- Purpose: close the electrical end of a slim wing servo, back its motor and let the lead out.
- Datum: X and Y from the centre of the 23.5 × 8 mm body, Z from its bottom face.
- The case above joins at Z 6.8, with a rim 0.6 mm deep that enters this part.
- Motor, 7 mm across, at X −6.6; its rear face is at Z 3.0.
- Circuit board 6.1 mm wide, from X −9 to 9.8, underside at Z 2.3. It is held down from above.
- Four thread-forming screws, 1.2 mm, at X ±10.5, Y ±2.75; tips at Z 2.4. They clamp the whole case.
- Three 0.9 mm wires, 1.15 mm apart, leave the board near X 9 and turn toward +X. They may hang 1 mm below the bottom.
- Dust and dry grass outside.
- Yearly need: 50,000.

The screws cut their own threads here, so the part needs a tough plastic and deep posts. Moulded PA6 gives both. The pilots are 1.0 mm across, and each screw has 4.4 mm in the nylon.

The last 3.6 mm of the bottom rises 1.5 mm as a bevel. The wires leave through a 3.5 × 1.5 mm slot in it and have room to turn toward the end within the 1 mm allowed.

The broad walls are 0.8 mm. Round the motor their inner faces step outward at Z 2.95, which leaves 0.42 mm of wall at the thinnest. The step leaves two narrow crescents under the motor's edge, which back it with 0.05 mm to spare.

Ledges along both sides stand 0.15 mm under the board, so mould scatter cannot squeeze it. The rebate for the rim is 0.75 mm deep for the same reason: the outer faces close first.

CAD program (build123d, mm):

```python
"""Bottom cover."""

from collections import namedtuple
from math import radians, tan
from build123d import *

LENGTH, THICK, HEIGHT = 23.5, 8, 24
CORNER_R = 0.7
LOWER_SEAM = 6.8
DRAFT = 0.5
FULL_WALL, WALL = 1.2, 0.8  # at the ends, and at the broad sides
INNER_R = 0.3
FLOAT = 0.15
LEAD_IN = 0.15
GATE_D, GATE_DEPTH, GATE_PIP_D = 1.5, 0.2, 0.8
BEVEL_RUN, BEVEL_RISE, BOTTOM_EDGE_R = 3.6, 1.5, 0.4
SLOT_X, SLOT_L, SLOT_W = 9.3, 3.5, 1.5
FLOOR = 0.9
SCREW_X, SCREW_Y = 10.5, 2.75
SCREW_PILOT_D = 1
PILOT_FLOOR_Z = 1.85
POST_R = 1.3
Gear = namedtuple("Gear", "module teeth shift tip_d backlash dedendum", defaults=(1.25,))
MOTOR_PINION, FAST_WHEEL = Gear(0.15, 7, 0.5, 1.45, 0.01, 1.45), Gear(0.15, 43, -0.5, 6.64, 0.02)
SMALL_PINION, LAST_PINION = Gear(0.3, 7, 0.4, 2.86, 0.005), Gear(0.3, 8, 0.4, 3.18, 0.005)
OUTPUT_WHEEL = Gear(0.3, 21, -0.4, 6.7, 0.01)
FREE_WHEEL = OUTPUT_WHEEL._replace(backlash=0.025)  # the gears serve here only to place the motor
WHEELS = {1: FAST_WHEEL, 2: FREE_WHEEL, 3: FREE_WHEEL, 4: OUTPUT_WHEEL}
PINIONS = {1: SMALL_PINION, 2: SMALL_PINION, 3: SMALL_PINION, 4: LAST_PINION}
END_PLAY = 0.05
EDGE = 0.05


def centres(a, b):
    return a.module * (a.teeth + b.teeth) / 2


OUTPUT_X = 5.7
PIN_B_X = OUTPUT_X - centres(PINIONS[4], OUTPUT_WHEEL)
PIN_A_X = PIN_B_X - centres(PINIONS[3], WHEELS[4])
MOTOR_X = PIN_A_X - centres(MOTOR_PINION, WHEELS[1])
MOTOR_Z = 13
MOTOR_D = 7
MOTOR_L = 10
RIM_W, RIM_H, RIM_FROM_MOTOR = 0.55, 0.6, 2.7
BOARD_Z = 2.3
BOARD_NOTCH_R = POST_R + 0.1
LEDGE_IN = 2.55
UP = (Align.CENTER, Align.CENTER, Align.MIN)
DOWN = (Align.CENTER, Align.CENTER, Align.MAX)
SIDES = (-1, 1)
SCREWS = [(sx * SCREW_X, sy * SCREW_Y) for sx in SIDES for sy in SIDES]


def level(z):
    return Plane.XY.offset(z)


def room_outline(wall, post_r):
    """The inside of a case piece, between its four corner posts."""
    with BuildSketch() as room:
        Rectangle(LENGTH - 2 * wall, THICK - 2 * wall)
        with Locations(*[(x * LENGTH / 2, y * THICK / 2) for x in SIDES for y in SIDES]):
            RectangleRounded(LENGTH - 2 * (SCREW_X - post_r), THICK - 2 * (SCREW_Y - post_r), post_r, mode=Mode.SUBTRACT)
    return room.sketch


def drafted_room(wall, post_r, mouth, end, draft=DRAFT):
    """The same as a solid, narrowing from the height of its mouth to that of its end."""
    gain = abs(end - mouth) * tan(radians(draft))
    with BuildPart() as room:
        for z, inset in ((mouth, 0), (end, gain)):
            with BuildSketch(level(z)):
                add(room_outline(wall + inset, post_r + inset))
        loft(ruled=True)
    return room.part


def lead_in(d, z, way, places, size=LEAD_IN):
    """Chamfers the mouths of holes that run from height z up (way 1) or down (-1)."""
    with BuildPart() as cones:
        with Locations(*[(x, y, z) for x, y in places]):
            if way > 0:
                Cone(d / 2 + size, d / 2, size, align=UP)
            else:
                Cone(d / 2, d / 2 + size, size, align=DOWN)
    return cones.part


def rim_outline(play):
    """The lower joint's step: along both sides from the motor to the posts, and across both ends."""
    start, end = MOTOR_X + RIM_FROM_MOTOR, SCREW_X - BOARD_NOTCH_R - 2 * EDGE
    with BuildSketch() as rim:
        Rectangle(LENGTH - 2 * (RIM_W + play), 2 * (SCREW_Y - POST_R - play))
        with Locations(((start + end) / 2, 0)):
            Rectangle(end - start - 2 * play, THICK - 2 * (RIM_W + play))
    return rim.sketch


def bevel_side(lift):
    """The body seen from a broad side, with its bottom and bevel raised by lift."""
    slope = BEVEL_RISE / BEVEL_RUN
    crease = LENGTH / 2 - BEVEL_RUN
    with BuildSketch(Plane.XZ) as side:
        Polygon((-LENGTH, lift), (crease, lift), (crease + 2 * BEVEL_RUN, lift + 2 * BEVEL_RUN * slope), (crease + 2 * BEVEL_RUN, HEIGHT), (-LENGTH, HEIGHT), align=None)
    return side.sketch


with BuildPart() as hollow:
    add(drafted_room(WALL, POST_R, LOWER_SEAM, 0))
    extrude(bevel_side(FLOOR), amount=THICK, both=True, mode=Mode.INTERSECT)
    with BuildSketch(level(LOWER_SEAM)):
        Rectangle(LENGTH - 2 * FULL_WALL, THICK)
    extrude(amount=-LOWER_SEAM, taper=DRAFT, mode=Mode.INTERSECT)

with BuildPart() as cover:
    with BuildSketch(level(LOWER_SEAM)):
        RectangleRounded(LENGTH, THICK, CORNER_R)
    extrude(amount=-LOWER_SEAM - 1, taper=DRAFT)
    extrude(bevel_side(0), amount=THICK, both=True, mode=Mode.INTERSECT)
    low = [e for e in cover.edges() if e.bounding_box().max.Z < BEVEL_RISE + 0.1]
    crease = [e for e in low if abs(e.center().X - LENGTH / 2 + BEVEL_RUN) < 0.01]
    fillet([e for e in low if e not in crease], BOTTOM_EDGE_R)
    add(hollow.part, mode=Mode.SUBTRACT)

    # Wire slot and the gate's dimple
    with BuildSketch():
        with Locations((SLOT_X, 0)):
            SlotOverall(SLOT_L, SLOT_W, rotation=90)
    extrude(amount=BOARD_Z, mode=Mode.SUBTRACT)
    Cone(GATE_D / 2, GATE_D / 2 - GATE_DEPTH, GATE_DEPTH, align=UP, mode=Mode.SUBTRACT)
    Cylinder(GATE_PIP_D / 2, GATE_DEPTH, align=UP)

    # Rebate for the rim, seat that backs the motor, ledges for the board, pilots for the screws
    with BuildSketch(level(LOWER_SEAM)):
        add(rim_outline(0))
    extrude(amount=-RIM_H - FLOAT, mode=Mode.SUBTRACT)
    with BuildSketch(level(MOTOR_Z - MOTOR_L - END_PLAY)):
        with Locations((MOTOR_X, 0)):
            Circle(MOTOR_D / 2 + EDGE)
    extrude(amount=LOWER_SEAM, taper=-DRAFT, mode=Mode.SUBTRACT)
    with BuildSketch(level(BOARD_Z - FLOAT)):
        with Locations(*[(0, s * (LEDGE_IN + WALL / 2)) for s in SIDES]):
            Rectangle(2 * (SCREW_X - POST_R / 2), WALL)
    extrude(amount=FLOOR + FLOAT - BOARD_Z)
    fillet(cover.edges().filter_by(Axis.X).filter_by_position(Axis.Z, FLOOR - EDGE, FLOOR + EDGE), INNER_R)
    with Locations(*[(x, y, PILOT_FLOOR_Z) for x, y in SCREWS]):
        Cylinder(SCREW_PILOT_D / 2, LOWER_SEAM - PILOT_FLOOR_Z, align=UP, mode=Mode.SUBTRACT)
    add(lead_in(SCREW_PILOT_D, LOWER_SEAM, -1, SCREWS), mode=Mode.SUBTRACT)

result = cover.part
```
